Design the gear case that is also the swinging arm of a floor robot's left drive wheel. It turns 26 degrees about the motor's axis, our datum, with x toward the wheel axle and z outward from the motor's face; with the arm raised, straight up is at 80 degrees from x. The motor is 24.4 mm across, lies at z < 0 and has two M3 holes 17 mm apart. Gear pins of 2 mm stand at x = 15 and 34.2. The axle, at x = 55.8, runs in two bushes 9 mm across and 5 long. Gears up to 35 mm across fill z = 2.1 to 12.3; the stubs of the first one's gates face the floor, 3.7 mm from its pin. A cover lies at 12.5, and its three 7 mm spigots reach 2.2 mm into the case, for 2.2 mm tapping screws at (-9.7, 0) and (77.3, ±12.5). The wheel's middle is at z = -11.1. A 28.3 mm saddle carries the arm at z = -21.7 to -23.5. A spring pulls 8.3 N at radius 40, 93 degrees from x, through a 4 mm slot at z = 11. The slot's end stops the droop, and a roof 21 mm above the axle stops the raised arm and takes what the wheel carries beyond the spring. A switch plunger at 80 degrees and z = 4.4 needs holding at radius 29.6 for the first 15 degrees of droop. The wheel may carry 33 N, among hair and grit; 60,000 a year.

One moulding holds motor, gear pins and axle bushes, so their distances come from one tool. ABS is stiff enough and moulds accurately. The box opens outward, with a 2 mm floor at the motor's face.

The motor slides into a sleeve whose end is stepped down to 28.1 mm. That end is the journal in the saddle, so the arm needs no other pivot on this side. The bushes sit in a boss reaching 14 mm inward. The inner one lies at z = -9 to -14, right under the wheel's middle, so the load hardly bends the axle.

The gear pins are pressed 3.6 mm deep, on small bosses behind the floor. The spring's horn is 3 mm thick, to pass the 4 mm slot, and 8 mm wide: 8.3 x 25 / (3 x 8² / 6) = 6.5 MPa. Beside it a cam of radius 29.6 holds the plunger in and falls away after 15 degrees.

The part in FreeCAD (millimetres):

```python
"""Left wheel case."""

import math
import FreeCAD as App
import Part
from FreeCAD import Vector

DRAFT = 0.6
FILLET = 0.9
CLEAR = 3.2
SMALL_PILOT = 1.7
SMALL_BOSS = 5
TIGHT = 0.06  # by how much a moulded hole is smaller than the bush, bearing or shaft that is pressed into it
GROOVED = 0.02  # the same for a grooved or knurled pin, whose ridges stand 0.1 proud and bite
CASE_DEEP = 12.5
STAGES = [(0.5, 12, 48), (0.6, 12, 52), (0.8, 12, 42)]
GEAR_A, GEAR_B, ARM = (sum(m * (a + b) / 2 for m, a, b in STAGES[:n]) for n in (1, 2, 3))
ARM_ANGLE = 10
DROP = 26
HORN = 40
DROP_CAM, DROP_TRIP, GEAR_PIN_Z = 29.6, 15, -1.6  # the cam that holds the drop switch in, and the angle at which it falls away
CASE_SCREWS = [Vector(-9.7, 0, 0), Vector(ARM + 21.5, 12.5, 0), Vector(ARM + 21.5, -12.5, 0)]


def polar(r, angle, at=Vector()):
    return at + Vector(r * math.cos(math.radians(angle)), r * math.sin(math.radians(angle)), 0)


def poly(points, inset=0, z=0):
    """A closed outline of anticlockwise points, with every side moved in by the inset."""
    corners = []
    for a, p, b in zip(points[-1:] + points[:-1], points, points[1:] + points[:1]):
        u, v = (p - a).normalize(), (b - p).normalize()
        m, n = Vector(-u.y, u.x, 0), Vector(-v.y, v.x, 0)
        corners.append(p + (m + n) * (inset / (1 + m.dot(n))) + Vector(0, 0, z))
    return Part.makePolygon(corners + corners[:1])


def hull(circles, inset=0, z=0):
    """The outline of a band drawn round circles (diameter, centre), which are listed anticlockwise."""
    circles = [(d - 2 * inset, p + Vector(0, 0, z)) for d, p in circles]
    ways = [math.degrees(math.atan2(q.y - p.y, q.x - p.x) - math.acos((d - e) / 2 / p.distanceToPoint(q)))
            for (d, p), (e, q) in zip(circles, circles[1:] + circles[:1])]
    edges = []
    for k, (d, p) in enumerate(circles):
        e, q = circles[(k + 1) % len(circles)]
        start, turn = ways[k - 1], (ways[k] - ways[k - 1]) % 360
        edges.append(Part.Arc(*[polar(d / 2, start + turn * t, p) for t in (0, 0.5, 1)]).toShape())
        edges.append(Part.LineSegment(polar(d / 2, ways[k], p), polar(e / 2, ways[k], q)).toShape())
    return Part.Wire(edges)


def lean(start, end, draft):
    """How far the sides come in between the two levels; short ones stay upright."""
    return abs(end - start) * math.tan(math.radians(draft)) if abs(end - start) > 3 else 0


def prism(outline, shape, start, end, draft=DRAFT):
    """The outline drawn from level start, where it has its size, to level end; its sides lean in by the draft."""
    inset = lean(start, end, draft)
    if inset:
        return Part.makeLoft([outline(shape, 0, start), outline(shape, inset, end)], True, True)
    return Part.Face(outline(shape, 0, start)).extrude(Vector(0, 0, end - start))


def disc(d, start, end, draft=DRAFT, at=Vector()):
    """A round prism."""
    inset = lean(start, end, draft)
    base, way = at + Vector(0, 0, start), Vector(0, 0, end - start)
    if inset:
        return Part.makeCone(d / 2, d / 2 - inset, abs(end - start), base, way)
    return Part.makeCylinder(d / 2, abs(end - start), base, way)


def discs(d, places, start, end, draft=DRAFT):
    return [disc(d, start, end, draft, at) for at in places]


def cupped(circles, start, end, r, draft=DRAFT):
    """A prism whose far end is rounded all round."""
    solid = prism(hull, circles, start, end, draft)
    return solid.makeFillet(r, [e for e in solid.Edges if abs(e.CenterOfMass.z - end) < 1e-3])


def seat(d, floor, mouth, at=Vector()):
    """A hole that grips on its first 2.8 mm and opens toward its mouth."""
    r = (d - TIGHT) / 2
    profile = [(0, floor), (r, floor), (r, floor + math.copysign(2.8, mouth - floor)), (r + 0.08, mouth), (0, mouth), (0, floor)]
    face = Part.Face(Part.makePolygon([at + Vector(x, 0, z) for x, z in profile]))
    return face.revolve(at, Vector(0, 0, 1), 360)


def case_plan(inset=0):
    return [(30 - 2 * inset, Vector()), (39 - 2 * inset, Vector(GEAR_B, 0, 0)), (42 - 2 * inset, Vector(ARM, 0, 0))]


GEAR_PINS = [Vector(GEAR_A, 0, 0), Vector(GEAR_B, 0, 0)]
ARM_AT = Vector(ARM, 0, 0)
GATE_R = 3.7
GATE_ROOM = 0.5


def gate_groove(at, start, end):
    return disc(2 * GATE_R + 2.2, start, end, 0, at).cut(disc(2 * GATE_R - 2.2, start, end, 0, at))


def drop_cam(angle, start, end, inset=0, draft=DRAFT):
    """Holds the drop switch in until the wheel hangs 15 mm down; the switch is at the given angle."""
    r, ends = DROP_CAM - inset, (angle - 5 - inset, angle + DROP_TRIP + 11 + inset)
    trip = polar(r, angle + DROP_TRIP)
    tail = polar(r - 1.6 - inset / 4, ends[1])
    # the inner end lies within the hollow of the case
    points = [polar(10 - inset, ends[1]), polar(10 - inset, ends[0]), polar(36, ends[0]), trip + (trip - tail) * 2, tail]
    return disc(2 * r, start, end, draft).common(prism(poly, points, start, end, draft))


top = 90 - ARM_ANGLE
horn = top + DROP / 2

case = prism(hull, case_plan(), CASE_DEEP, 0, 0.8)
cam_rim = drop_cam(top, CASE_DEEP, 2).cut(drop_cam(top, CASE_DEEP, 2, 2, -DRAFT))
case = case.multiFuse([
    *discs(9.4, CASE_SCREWS[1:], CASE_DEEP, 0, 0.8),
    prism(hull, [(8, polar(12, horn)), (8, polar(HORN, horn))], CASE_DEEP, CASE_DEEP - 3),
    drop_cam(top, CASE_DEEP, CASE_DEEP - 3),
    cam_rim,
    *discs(5, GEAR_PINS, 0, GEAR_PIN_Z - 1.4),
    disc(29.6, 0, -21.2, 0.9),
    disc(28.1, -20.8, -24, 1.2),
    disc(13, 0, -14, at=ARM_AT),
]).removeSplitter()
case = case.cut(cupped(case_plan(2), CASE_DEEP, 2, FILLET))
case = case.cut(gate_groove(GEAR_PINS[0], 2 - GATE_ROOM, 2))
boss = [(SMALL_BOSS + 1, CASE_SCREWS[0]), (SMALL_BOSS + 1, Vector(-11.6, 0, 0))]
case = case.fuse(prism(hull, boss, 2, CASE_DEEP - 2.2)).removeSplitter()

holes = [
    *discs(7.3, CASE_SCREWS, CASE_DEEP - 2.2, CASE_DEEP, 0),
    *discs(SMALL_PILOT, CASE_SCREWS, CASE_DEEP - 2.2, 2),
    disc(24.6, 0, -24, -DRAFT),
    disc(6.45, 0, 2, 0),  # face of a 370 motor
    *discs(CLEAR, [Vector(0, 8.5, 0), Vector(0, -8.5, 0)], 0, 2, 0),
    *discs(2 - GROOVED, GEAR_PINS, GEAR_PIN_Z, 2, 0),  # the gear pins are pressed down to these floors, and run on through the cover
    disc(2.5, 0, CASE_DEEP, 0, polar(HORN, horn)),
    disc(7, -3, -9, at=ARM_AT),
    seat(9, -9, -14, ARM_AT),
    seat(9, -3, 2, ARM_AT),
]
for hole in holes:
    case = case.cut(hole)

result = case.removeSplitter()
Part.show(result)
```
